One infrared receiver on top of a drone has to see echoes from all round. It looks straight up; a conical mirror, 3.0 mm across and 2.5 mm high, hangs point-down above it and turns level light onto its lens. The mirror's upper edge is rounded by 1.25 mm, round a flat 2.5 mm across. You design the post that stands over the receiver and carries the mirror.

Heights are from the ceiling of the sensor housing. Its roof is 1.25 mm thick round a 5.52 mm hole, and 1.75 mm a little further out. The light reaches the mirror on the lower 1.35 mm of its height, and this band must lie wholly above the roof. Under the ceiling, a soft black sleeve of 7.4 x 8.4 mm inside surrounds the receiver. The post must look black, pass 940 nm and survive a knock in a bag. We build 100,000 drones a year.

The mirror's height sets the post's. Its bore ends 5.45 mm above the ceiling, with a 1.3 mm rounding that the mirror's rounded edge seats in. The mirror's flat then lies about 0.5 mm below the bore's end, which puts the working part of the cone at about 2.5 to 3.8 mm. The roof ends at 1.75 mm, so level echoes come in over it from every side. With a 1.1 mm top the post stands 6.55 mm above the ceiling.

It is moulded in polycarbonate that is black to the eye and clear to infrared, and tough enough for knocks. The bore starts at 3.1 mm at the top, where it centres the mirror, and widens downward with 1° of draft, so the core pulls out and the mirror goes in from below, to be glued at the bore's end, clear of the light. The side wall is a little over 1 mm all round, so every direction is dimmed alike.

A flange 7.2 mm across and 1 mm thick is glued under the ceiling, inside the sleeve. A pull from above can't draw the post out; a push is held by the glue alone, on a ring of about 17 mm². At a cautious 5 N/mm² that bears about 85 N; drops of the first samples in a bag must show that a knock stays below it. The top is rounded by 2.4 mm, so it sheds a knock.

The part in build123d (millimetres):

```python
"""Turret post. The dome over the receiver; z = 0 is the sensor housing's ceiling."""

import math
from build123d import *

DRAFT = 1
FIT = 0.2
ROOF = 1.75
RECESS_DEPTH = 0.5
POST_D = 5.4
POST_H = 5.3
POST_BORE = 3.1
POST_WALL = 1.1
BOOT = (7.4, 8.4)
UP = (Align.CENTER, Align.CENTER, Align.MIN)


def slope(angle):
    return math.tan(math.radians(angle))


def pins(places, d, tip, root, taper=0, plane=Plane.XY):
    """Round bosses or cores, d across at the tip and drafted toward the root."""
    radii = (d / 2, d / 2 + abs(root - tip) * slope(taper))
    with BuildPart(plane.offset(min(tip, root))) as solid:
        with Locations(*places):
            if taper:
                Cone(*(radii if tip < root else radii[::-1]), abs(root - tip), align=UP)
            else:
                Cylinder(d / 2, abs(root - tip), align=UP)
    return solid.part


POST_TOP = ROOF - RECESS_DEPTH + POST_H

with BuildPart() as post:
    add(pins([(0, 0)], POST_D - 0.15, POST_TOP, 0, 0.6))
    fillet(post.faces().sort_by(Axis.Z)[-1].edges(), 2.4)
    add(pins([(0, 0)], BOOT[0] - FIT, -1, 0))
    with BuildPart(mode=Mode.SUBTRACT) as room:
        add(pins([(0, 0)], POST_BORE, POST_TOP - POST_WALL, -1, DRAFT))
        fillet(room.faces().sort_by(Axis.Z)[-1].edges(), 1.3)

result = post.part
```
